Close the brake end of a servo motor and carry its encoder; 10,000 a year. From the housing's end face and the axis, the housing has a 120 mm bore 5.5 deep, four M4 threads at (59.5, 36) and quarter turns, a 3 mm dowel standing 4 proud at (52.5, 36.5), and corner notches beyond (31.5, 53) whose M5 heads must stay reachable; the brake, 104 mm across, ends 1.7 inside the face, except three 8 mm screw heads on a 92 circle at 30, 150 and 270 degrees, which stand 1.4 out. The encoder's base (24 mm pilot, 2.5 long, M3 screws on a 61 circle at 105, 240 and 330 degrees) and a 106 mm sheet cap (four M3 on a 97 circle from 45 degrees) seat 7.5 behind the face; a 12 mm shaft, 20 mm thick up to 0.5 inside the face, passes through, brake dust must stay behind and the joints must meet IP65.

Bosses, notches and a thin wall on one plate suit die casting in A380, with 1.5 degrees of draft outside. The locating faces are turned afterwards.

A spigot of 119.92 mm, 5 long, centres the plate in the housing. Its groove leaves 1.15 to the housing's bore, which squeezes a 1.5 mm O-ring by 0.35. A second groove, 1.15 deep, lies under the cap.

The wall behind the encoder is 4.5 mm, too thin for M3 threads 6 deep. Bosses therefore rise inward to 1.0 inside the face, 0.7 clear of the brake. They leave about 1 mm of metal below each drilled hole, so the holes stay blind and pass neither dust nor water.

The middle is stepped: the 24 mm pilot bore, then a 19 mm seat for a 12 x 19 x 3 lip seal, then a 16 mm lip that backs it. A blind 3.1 mm hole slips over the dowel. Four corner notches continue the housing's, so a key still reaches the M5 heads.

The part in CadQuery (millimetres):

```python
"""Rear plate. z runs from the motor's mounting face toward the encoder; the housing's end face lies at z = 137.5."""

import math
import cadquery as cq

SQUARE = 130  # the motor's square outline, across its flats
ARM_W, ARM_R, ARM_OVER = 83, 4.5, 0.5  # the body is a cross with rounded corners, cut to the square
WAIST_D, WAIST_R = 129, 4  # the round between the arms, and its blends
SEAM_EDGE = 0.5
HOUSING_END = 137.5
PLATE_END = 146
PLATE_DRAFT = 1.5
POCKET_AT = (31.5, 53)
POCKET_R = 4.5
PLATE_INSET, PLATE_R = 0.9, 1.8
PLATE_SCREW_AT = (59.5, 36)
PLATE_DOWEL = (52.5, 36.5)
DOWEL_DEPTH = 4
DOWEL_SLIP = 3.1  # drilled hole that slides over a dowel
REGISTER_D = 120
SPIGOT_L = 5
SPIGOT_BORE = 114.6
PLATE_PLAY = 0.08
GROOVE_W = 2
GROOVE_DEPTH = 1.15
GROOVE_BACK = 1.2
LEAD_IN = 0.5  # chamfer of bores, spigots and seats
CAP_FLANGE_D = 106
CAP_PCD = 97
CAP_RING_D = 86.5
DUST_SEAL, DUST_SEAL_Z = (12, 19, 3), 139.3  # keeps the brake's dust from the encoder
ROOT_R = 0.8
CAST_R = 1.2
PLATE_FLOOR, PLATE_SEAT, PLATE_BORE, PLATE_BOSS_D, PLATE_BOSS_Z = 140.5, 145, 24, 8, 136.5
DUST_BOSS_D, DUST_BOSS_Z, DUST_LIP_D = 30, 138, 16  # holds the dust seal
EAR_ANGLES = 0, 90, 225  # the carrier fits one way only
EAR_PCD = 61
ENCODER_TURN = 240
SCREWS = {2.5: (0.45, 2.7, 4.5, 2.5, 2), 3: (0.5, 3.4, 5.5, 3, 2.5), 4: (0.7, 4.5, 7, 4, 3), 5: (0.8, 5.5, 8.5, 5, 4), 6: (1, 6.6, 10, 6, 5)}  # ISO 4762
CAP_THREAD = 6


def tan(degrees):
    return math.tan(math.radians(degrees))


def polar(radius, degrees):
    return radius * math.cos(math.radians(degrees)), radius * math.sin(math.radians(degrees))


def turned(point, degrees):
    c, s = polar(1, degrees)
    return point[0] * c - point[1] * s, point[0] * s + point[1] * c


def circle_of(pcd, count, start=0):
    return [polar(pcd / 2, start + k * 360 / count) for k in range(count)]


def pinwheel(point, count=4):
    return [turned(point, k * 360 / count) for k in range(count)]


def revolved(points):
    """An outline of (radius, z), revolved about the z axis."""
    return cq.Workplane("XZ").polyline(points).close().revolve(360, (0, 0, 0), (0, 1, 0))


def tap_drill(d):
    return round(d - SCREWS[d][0], 2)


def drill_depth(d, depth):
    """Full-diameter depth of the hole under a thread."""
    return depth + 2 * SCREWS[d][0]


def tapped(d, depth):
    """A blind tapped hole from z = 0 down, with its tap drill's point."""
    core, floor = tap_drill(d) / 2, drill_depth(d, depth)
    return revolved([(0, 0), (d / 2, 0), (d / 2, -depth), (core, -depth), (core, -floor), (0, -floor - core / tan(70))])


def slip_hole():
    """A blind drilled hole from z = 0 down that slides over a dowel and shuts it in."""
    r, depth = DOWEL_SLIP / 2, DOWEL_DEPTH + 1
    return revolved([(0, 0), (r, 0), (r, -depth), (0, -depth - r / tan(70))])


PLATE_SCREWS = pinwheel(PLATE_SCREW_AT)
CAP_SCREWS = circle_of(CAP_PCD, 4, 45)
CARRIER_SCREWS = [polar(EAR_PCD / 2, ENCODER_TURN + a) for a in EAR_ANGLES]


def cross_section(inset):
    """The body's cross of four arms round the waist, a little larger than the square."""
    length, width = SQUARE + 2 * (ARM_OVER - inset), ARM_W - 2 * inset
    return (
        cq.Sketch()
        .rect(length, width)
        .rect(width, length)
        .circle(WAIST_D / 2 - inset)
        .clean()
        .reset()
        .vertices("not(<X or >X or <Y or >Y)")
        .fillet(WAIST_R + inset)
        .reset()
        .vertices("<X or >X or <Y or >Y")
        .fillet(ARM_R - inset)
        .reset()
    )


def square_section(inset):
    return cq.Sketch().rect(SQUARE - 2 * inset, SQUARE - 2 * inset)


def drafted(section, start, end, draft):
    """A section drawn from start to end with draft, and chamfered at its first face."""
    return (
        cq.Workplane("XY", origin=(0, 0, start))
        .placeSketch(section)
        .extrude(end - start, taper=draft)
        .faces("<Z")
        .edges()
        .chamfer(SEAM_EDGE)
    )


def body_length(start, end, inset, draft):
    """A length of the body behind a seam."""
    return drafted(cross_section(inset), start, end, draft).intersect(drafted(square_section(inset), start, end, draft))


def screw_pocket(start, end, inset, draft):
    """A notch through which a key reaches a housing screw's head; it widens toward the rear."""
    x, y, far = POCKET_AT[0] + inset, POCKET_AT[1] + inset, SQUARE / 2 + 5
    return (
        cq.Workplane("XY", origin=(0, 0, end))
        .moveTo(x + POCKET_R, y)
        .lineTo(x + 14, y)
        .lineTo(x + 14, far)
        .lineTo(x, far)
        .lineTo(x, y + POCKET_R)
        .tangentArcPoint((x + POCKET_R, y), relative=False)
        .close()
        .extrude(start - end, taper=draft)
    )


def spigot(z, play):
    """(radius, z) along the outside of a spigot that ends at z, from its tip past the O-ring's groove."""
    r, floor, tip, back = (REGISTER_D - play) / 2, REGISTER_D / 2 - GROOVE_DEPTH, z - SPIGOT_L, z - GROOVE_BACK
    return [(r - LEAD_IN, tip), (r, tip + LEAD_IN), (r, back - GROOVE_W), (floor, back - GROOVE_W), (floor, back), (r, back), (r, z)]


def plate_body():
    """The rear plate's outside: the housing's end, with rounded corners."""
    body = body_length(HOUSING_END, PLATE_END, PLATE_INSET, PLATE_DRAFT)
    pocket = screw_pocket(HOUSING_END, PLATE_END, 0.2, PLATE_DRAFT)
    for k in range(4):
        body = body.cut(pocket.rotate((0, 0, 0), (0, 0, 1), k * 90))
    rims = [(POCKET_AT[0], SQUARE / 2 - PLATE_INSET), (ARM_W / 2 - PLATE_INSET, POCKET_AT[1])]
    middle = (HOUSING_END + PLATE_END) / 2
    corners = [body.edges(cq.selectors.NearestToPointSelector((*xy, middle))).val() for rim in rims for xy in pinwheel(rim)]
    return body.newObject(corners).fillet(PLATE_R).faces(">Z").edges().fillet(0.8)


def plate_core():
    """The room inside the plate's spigot, with the bosses for the dust seal and for the cap's and the carrier's screws."""
    bosses = (
        cq.Workplane("XY", origin=(0, 0, PLATE_FLOOR + 0.5))
        .pushPoints(CAP_SCREWS + CARRIER_SCREWS)
        .circle(PLATE_BOSS_D / 2)
        .extrude(PLATE_BOSS_Z - PLATE_FLOOR - 0.5, taper=5)
        .faces("<Z")
        .edges()
        .fillet(1)
    )
    dust_boss = (
        revolved([(0, DUST_BOSS_Z), (DUST_BOSS_D / 2 - 0.3, DUST_BOSS_Z), (DUST_BOSS_D / 2, PLATE_FLOOR + 0.5), (0, PLATE_FLOOR + 0.5)])
        .faces("<Z")
        .edges()
        .fillet(1)
    )
    tip = HOUSING_END - SPIGOT_L
    room = (
        revolved([(0, tip), (SPIGOT_BORE / 2, tip), (SPIGOT_BORE / 2 - 0.5, PLATE_FLOOR), (0, PLATE_FLOOR)])
        .faces(">Z")
        .edges()
        .fillet(CAST_R)
    )
    # fillets at the roots of the bosses
    return (
        room.cut(bosses)
        .cut(dust_boss)
        .faces(">Z")
        .edges()
        .filter(lambda e: e.BoundingBox().xlen < 2 * DUST_BOSS_D)
        .fillet(ROOT_R)
    )


def plate_bores():
    """(radius, z) down the carrier's pilot, the dust seal's seat and its lip."""
    pilot, seat, step = PLATE_BORE / 2, DUST_SEAL[1] / 2, DUST_SEAL_Z + DUST_SEAL[2]
    return [(pilot + LEAD_IN, PLATE_SEAT), (pilot, PLATE_SEAT - LEAD_IN), (pilot, step), (seat + 0.3, step), (seat, step - LEAD_IN), (seat, DUST_SEAL_Z),
            (DUST_LIP_D / 2, DUST_SEAL_Z), (DUST_LIP_D / 2, DUST_BOSS_Z - 1)]


recess = CAP_FLANGE_D / 2 + 0.4
plate = (
    plate_body()
    .union(revolved([(0, HOUSING_END - SPIGOT_L), *spigot(HOUSING_END, PLATE_PLAY), (0, HOUSING_END)]))
    .cut(plate_core())
    .cut(revolved([(0, PLATE_END), (recess + 1, PLATE_END), (recess, PLATE_SEAT), *plate_bores(), (0, DUST_BOSS_Z - 1)]))
)

# groove of the cap's O-ring
plate = plate.cut(
    cq.Workplane("XY", origin=(0, 0, PLATE_SEAT))
    .circle((CAP_RING_D + GROOVE_W) / 2)
    .circle((CAP_RING_D - GROOVE_W) / 2)
    .extrude(-GROOVE_DEPTH)
)

plate = plate.cut(
    cq.Workplane("XY", origin=(0, 0, HOUSING_END))
    .pushPoints(PLATE_SCREWS)
    .circle(SCREWS[4][1] / 2)
    .extrude(PLATE_END - HOUSING_END)
)
plate = plate.cut(slip_hole().rotate((0, 0, 0), (1, 0, 0), 180).translate((*PLATE_DOWEL, HOUSING_END)))

thread = tapped(3, CAP_THREAD)
for x, y in CAP_SCREWS + CARRIER_SCREWS:
    plate = plate.cut(thread.translate((x, y, PLATE_SEAT)))

result = plate
```
